This is the middle one of five nested eight-sided tubes that let an X-ray head down from the ceiling. Angles are round the common axis. The next tube out is 603 mm long and 160 mm across flats inside. On its faces at 90, 225 and 315 degrees it has guide bars, 12 mm wide and 74 mm from the axis, from 4 to 595 mm above its lower end. The next tube in measures 120 mm across flats and needs like bars at 45, 135 and 270 degrees, 62 mm from the axis; its eccentric rollers must be reachable for setting. Rollers are 16 mm across on M8 studs. Each stage moves 440 mm from a closed position 4 mm lower than its neighbour, between steel stops at 0 degrees. Ropes of 1.5 mm at 180 degrees keep the stages equal. Head and braking together bring about 400 N m. 80 a year.

A long constant section with local thickenings is a job for extrusion, in 6063, sawn to 603 mm, drilled and powder coated. It is 144 mm across flats, 2 mm clear of the outer bars, with a 4 mm wall.

Twelve rollers straddle the outer bars in two rows, 456 and 594 mm up. Fully out, the lower row stands 12 mm above the outer tube's end, and so still 8 mm inside the end of the bars. The rows are 138 mm apart, so 400 N m become 2.9 kN, shared between faces. The wall is 8 mm thick there, for the M8 threads.

The inner bars lie in 1 mm deep grooves, which take the side push, with four M4 screws each. The grooves are 12.1 mm wide, and their 0.1 mm of play is less than powder would fill or extrusion holds. So ends, holes and threads are plugged for coating, and the bars are ground to fit each batch of tubes. Three 12 mm holes, 190 mm up, reach the inner tube's eccentrics. A 1.5 mm pad backs the stops' M6 screws, and the face at 180 degrees is drilled for pulley, terminal and tensioner.

CAD program (build123d, mm):

```python
"""Tube third section."""

import math
from functools import cache
from build123d import *

PITCH = {3: 0.5, 4: 0.7, 5: 0.8, 6: 1, 8: 1.25, 10: 1.5, 12: 1.75}
CLEARANCE = {3: 3.4, 4: 4.5, 5: 5.5, 6: 6.6, 8: 9, 10: 11, 12: 13.5}
SUNK_HEAD = 2.24  # times the thread's diameter
DOWEL_LENGTH = 16
DECK_Z = 2653
BULKHEAD_T = 10
SHEAVE_GROOVE = 10
SECTION_FLATS = (194, 168, 144, 120, 96)
SECTION_WALL = (5, 4, 4, 4, 4)
SECTION_STAGGER, STAGE_STROKE, COLUMN_TOP = 4, 440, 2765
SECTION_LENGTH = {"tube": 603, "detector": 750}  # "tube" is this column, which carries the X-ray tube; the sections of a second one, for the detector, overlap further, for twice the moment
PAD, PAD_HALF, STOP_PAD, RIB, RIB_Y = 4, 20, 1.5, 5, 29  # thicker wall under threads
BAR_W = 12
BAR_BED = 1
BAR_SCREWS = 4
COLUMN_ROLLER_D = 16
LOWER_ROLLER_Z = 456
UPPER_ROLLER_DROP = 9
KEY_HOLE_D = 12
KEY_HOLE_Z = {"tube": [190], "detector": [190, 330]}
STOP, STOP_SCREW_PITCH, STOP_LOW_Z = (6, 20, 30), 16, 35  # steel blocks on the walls, which meet with their ends; their screws work in shear and get 2.5 N m
PULLEY_D = 32
SYNC_LOW_Z = 120
SYNC_HIGH_DROP = 33
ROPE_OFFSET, TERMINAL = 6, (6, 10, 24)  # a pulley stands askew, so that its rope falls on each side of the wall
ROPE_PIN_D = 16
ROPE_PIN_DROPS = (28, 58)
ROPE_PIN_HEAD = 19
PIN_HOLE_D = 20
INNER_BORE = 78.6
FOOT_PCD = 91
FOOT_DOWEL_D = 4
WAYS = {"+x": (1, 0, 0), "-x": (-1, 0, 0), "+y": (0, 1, 0), "-y": (0, -1, 0), "+z": (0, 0, 1), "-z": (0, 0, -1)}
CUT = Mode.SUBTRACT


def both(size, middle=0):
    return (middle - size, middle + size)


def grid(first, second):
    return [(a, b) for a in first for b in second]


def ring(count, diameter, start=0):
    turns = [math.radians(start + 360 * k / count) for k in range(count)]
    return [(diameter / 2 * math.cos(t), diameter / 2 * math.sin(t)) for t in turns]


def spread(count, first, last):
    return [first + (last - first) * k / (count - 1) for k in range(count)]


def lean(height, degrees):
    return height * math.tan(math.radians(degrees))


def spots(way, level, points):
    """Places on the plane at that level, given by the two other coordinates; their z points out along way."""
    k = "xyz".index(way[1])
    return [Location(Plane((*p[:k], level, *p[k:]), (0, 1, 0) if k == 0 else (1, 0, 0), WAYS[way])) for p in points]


def facing(axis, level, points):
    """The same places on the two faces that look away from each other."""
    return spots("-" + axis, -level, points) + spots("+" + axis, level, points)


def around(angles, radius, points):
    """Places on faces round the z axis, looking outward, each given sideways and up."""
    return [Rot(0, 0, a) * at for a in angles for at in spots("+x", radius, points)]


def deeper(places, depth):
    return [at * Pos(0, 0, -depth) for at in places]


def rounded_path(points, closed):
    """Lines through the points; a point (a, b, radius) is rounded."""
    flat, ends = [Vector(p[0], p[1]) for p in points], []
    for k, p in enumerate(points):
        here = flat[k]
        if len(p) < 3 or not p[2]:
            ends.append((here, None, here))
            continue
        back, on = (flat[k - 1] - here).normalized(), (flat[(k + 1) % len(flat)] - here).normalized()
        half = math.radians(back.get_angle(on)) / 2
        reach = p[2] / math.tan(half)
        ends.append((here + back * reach, here + (back + on).normalized() * (p[2] / math.sin(half) - p[2]), here + on * reach))
    edges = []
    for k, (start, middle, end) in enumerate(ends):
        if middle is not None:
            edges.append(Edge.make_three_point_arc(start, middle, end))
        following = ends[(k + 1) % len(ends)][0]
        if (closed or k < len(ends) - 1) and (following - end).length > 1e-6:
            edges.append(Edge.make_line(end, following))
    return Wire(edges)


def outline(points, *voids):
    face = Face(rounded_path(points, True), [v if isinstance(v, Wire) else rounded_path(v, True) for v in voids])
    return face if face.normal_at().Z > 0 else -face


def circle(centre, diameter):
    return Wire.make_circle(diameter / 2, Plane((*centre, 0)))


def octagon(flats, radius=0):
    return [(*p, radius) for p in ring(8, flats / math.cos(math.pi / 8), 22.5)]


def prism(axis, span, section, mode=Mode.ADD, taper=0):
    """Extrudes a section, given in the two other coordinates, from one end of span to the other."""
    face = section if isinstance(section, Face) else outline(section)
    plane = {"x": Plane.YZ.offset(span[0]), "y": Plane.XZ.offset(-span[0]), "z": Plane.XY.offset(span[0])}[axis]
    way, face = Vector(WAYS["+" + axis]) * math.copysign(1, span[1] - span[0]), plane * face
    return extrude(face if face.normal_at().dot(way) > 0 else -face, abs(span[1] - span[0]), taper=taper, mode=mode)


def turned(profile, mode=Mode.ADD, at=Location()):
    """Revolves a profile of (radius, z) about the z axis of at."""
    return revolve(at * (Plane.XZ * outline(profile)), Axis(Plane(at).origin, Plane(at).z_dir), mode=mode)


def holes(places, diameter, depth, above=0):
    """Holes into the face; above clears what stands proud of it."""
    with Locations(*deeper(places, -above)):
        Cylinder(diameter / 2, depth + above, align=(Align.CENTER, Align.CENTER, Align.MAX), mode=CUT)


def clear(places, thread, depth, above=0):
    holes(places, CLEARANCE[thread], depth, above)


def tapped(places, thread, depth, above=0):
    """Blind threads, drilled three pitches deeper."""
    holes(places, thread, depth, above)
    holes(places, round(thread - PITCH[thread] + 0.001, 1), depth + 3 * PITCH[thread])


def sunk(places, thread, depth, above=0):
    """Clearance holes, countersunk for ISO 10642."""
    clear(places, thread, depth)
    head, hole = SUNK_HEAD * thread / 2, CLEARANCE[thread] / 2
    with Locations(*deeper(places, head - hole)):
        Cone(hole, head + above, head - hole + above, align=(Align.CENTER, Align.CENTER, Align.MIN), mode=CUT)


BULKHEAD_X = SECTION_FLATS[0] / 2
COLUMN_SCREWS = facing("x", BULKHEAD_X + BULKHEAD_T, grid(both(RIB_Y), (18, 56, 94)))
LEAD_ROPE_Y = -(SECTION_FLATS[1] - SECTION_WALL[1] - PAD) / 2
WIRE_OUTLET = (-4, (SECTION_FLATS[4] + INNER_BORE) / 4)
ROLLER_FACES = {1: (270, 45, 135), 2: (90, 225, 315), 3: (270, 45, 135), 4: (90, 225, 315)}  # each stage runs on three faces, in turn
STOP_POINTS = grid([0], both(STOP_SCREW_PITCH / 2))
STOP_Z = (STOP_LOW_Z, STOP_LOW_Z + STAGE_STROKE + 2 * STOP[2])
ROPE_PINS = {arm: spots("+x", 0, [(y, length - drop) for y, drop in zip(both(SHEAVE_GROOVE), ROPE_PIN_DROPS)]) for arm, length in SECTION_LENGTH.items()}
WIRE_END = {arm: spots("+z", length, [WIRE_OUTLET]) for arm, length in SECTION_LENGTH.items()}
FOOT_POINTS, FOOT_DOWEL_POINTS = ring(8, FOOT_PCD, 22.5), ring(2, (SECTION_FLATS[4] + INNER_BORE) / 2)
LEAD_ROPE_END = {arm: spots("+z", length, [(0, LEAD_ROPE_Y)]) for arm, length in SECTION_LENGTH.items()}
BAR_SCREW_Z = {arm: spread(BAR_SCREWS, 30, length - 30) for arm, length in SECTION_LENGTH.items()}
PULLEY_SKEW = math.degrees(math.asin(2 * ROPE_OFFSET / PULLEY_D))
ROPE_SIDE = PULLEY_D / 2 * math.cos(math.radians(PULLEY_SKEW))
PULLEY_SCREWS = spots("-x", -SECTION_WALL[1] / 2, grid([5], (-6, -16)))
TERMINAL_SCREW = spots("+z", TERMINAL[0], [(0, 0)])


def column_rollers(arm, k):
    return around(ROLLER_FACES[k], SECTION_FLATS[k] / 2, grid(both((BAR_W + COLUMN_ROLLER_D) / 2), (LOWER_ROLLER_Z, SECTION_LENGTH[arm] - UPPER_ROLLER_DROP)))


def bar_screws(arm, k):
    return around(ROLLER_FACES[k + 1], SECTION_FLATS[k] / 2, grid([0], BAR_SCREW_Z[arm]))


def key_holes(arm, k):
    return around(ROLLER_FACES[k + 1], SECTION_FLATS[k] / 2, grid([(BAR_W + COLUMN_ROLLER_D) / 2], KEY_HOLE_Z[arm]))


def pin_holes(arm):
    """In the fourth section, in line with the rope pins when the column is right out."""
    return facing("x", SECTION_FLATS[3] / 2, [(y, z - SECTION_STAGGER - STAGE_STROKE) for _, y, z in (pin.position for pin in ROPE_PINS[arm])])


def stop_lug(k):
    return around([0], SECTION_FLATS[k] / 2, [(0, STOP_Z[1] - STOP[2] + SECTION_STAGGER)])


def stop_blocks(k):
    """On the inside of the wall, looking outward: the lower one, and the upper."""
    return around([0], SECTION_FLATS[k] / 2 - SECTION_WALL[k] - STOP_PAD - STOP[0], grid([0], STOP_Z))


def stop_screws(blocks, wall=0):
    return [at * screw for at in blocks for screw in spots("+z", STOP[0] + wall, STOP_POINTS)]


def pulley_place(arm, k):
    return Pos((SECTION_WALL[k] - SECTION_FLATS[k]) / 2, 0, SECTION_LENGTH[arm])


def rope_terminal(k):
    """Inside the wall, where the rope of the next section starts."""
    return around([180], SECTION_FLATS[k] / 2 - SECTION_WALL[k] - TERMINAL[0], [(ROPE_SIDE, SYNC_LOW_Z)])[0]


def rope_tensioner(arm, k):
    """Outside the wall, where the rope of the section before ends."""
    return around([180], SECTION_FLATS[k] / 2, [(-ROPE_SIDE, SECTION_LENGTH[arm] - SYNC_HIGH_DROP)])[0]


def section_void(k):
    """The inside of a section: grooved for its bars, and thicker under rollers, stops and screws."""
    inside, bed, points = SECTION_FLATS[k] / 2 - SECTION_WALL[k], BAR_W / 2 + 0.05, []
    pad = lambda height, half, middle=0: [(inside, middle - half - 1.5), (inside - height, middle - half, 1), (inside - height, middle + half, 1), (inside, middle + half + 1.5)]
    for face in range(0, 360, 45):
        if face in ROLLER_FACES.get(k, ()):
            path = pad(PAD, PAD_HALF)
        elif face in ROLLER_FACES[k + 1]:
            path = [(inside, -bed), (inside + BAR_BED, -bed), (inside + BAR_BED, bed), (inside, bed)]
        else:
            path = pad(STOP_PAD, STOP[1] / 2 + 2) if face == 0 else []
        if k == 0 and face in (0, 180):
            path = pad(RIB, 5, -RIB_Y) + path + pad(RIB, 5, RIB_Y)
        turn = math.radians(face)
        points += [(x * math.cos(turn) - y * math.sin(turn), x * math.sin(turn) + y * math.cos(turn), *r) for x, y, *r in [*path, (inside, lean(inside, 22.5), 3)]]
    return points


def column_section(arm, k):
    """The innermost has a round bore, which leaves its corners thick enough for the foot's screws."""
    length, wall = SECTION_LENGTH[arm], SECTION_WALL[k] if k < 4 else 13
    with BuildPart() as part:
        prism("z", (0, length), outline(octagon(SECTION_FLATS[k], 7), section_void(k) if k < 4 else circle((0, 0), INNER_BORE)))
        if k > 0:
            holes(column_rollers(arm, k), 8, wall + PAD)
            holes(deeper(stop_screws(stop_lug(k)), STOP[0]), 6, wall + STOP_PAD)
        if k < 4:
            sunk(bar_screws(arm, k), 4, wall)
            holes(key_holes(arm, k), KEY_HOLE_D, wall)
            sunk(stop_screws(stop_blocks(k), wall + STOP_PAD), 6, wall + STOP_PAD)
        if 0 < k < 4:
            sunk([pulley_place(arm, k) * at for at in PULLEY_SCREWS], 3, wall)
        if k < 3:
            sunk([rope_terminal(k) * at for at in deeper(TERMINAL_SCREW, -wall)], 4, wall)
        if k > 1:
            holes([rope_tensioner(arm, k)], 4, wall)
        if k == 0:
            holes([Pos(0, 0, length + DECK_Z - COLUMN_TOP) * at for at in deeper(COLUMN_SCREWS, BULKHEAD_T)], 6, wall + RIB)
        if k == 1:
            tapped(LEAD_ROPE_END[arm], 4, 12)
        if k == 3:
            holes(pin_holes(arm), PIN_HOLE_D, wall + STOP_PAD)
        if k == 4:
            for pin in ROPE_PINS[arm]:
                turned(rope_pin_outline(ROPE_PIN_D, -SECTION_FLATS[k] / 2), CUT, pin)
            tapped(WIRE_END[arm], 4, 12)
            tapped(spots("-z", 0, FOOT_POINTS), 6, 27)
            holes(spots("-z", 0, FOOT_DOWEL_POINTS), FOOT_DOWEL_D, DOWEL_LENGTH / 2 + 2)
    return part.part


@cache
def make_tube_third_section():
    return column_section("tube", 2)


def rope_pin_outline(diameter, end):
    face, head = SECTION_FLATS[4] / 2, ROPE_PIN_HEAD / 2
    return [(0, end), (diameter / 2, end), (diameter / 2, face - head + diameter / 2), (head, face), (0, face)]


result = make_tube_third_section()
```
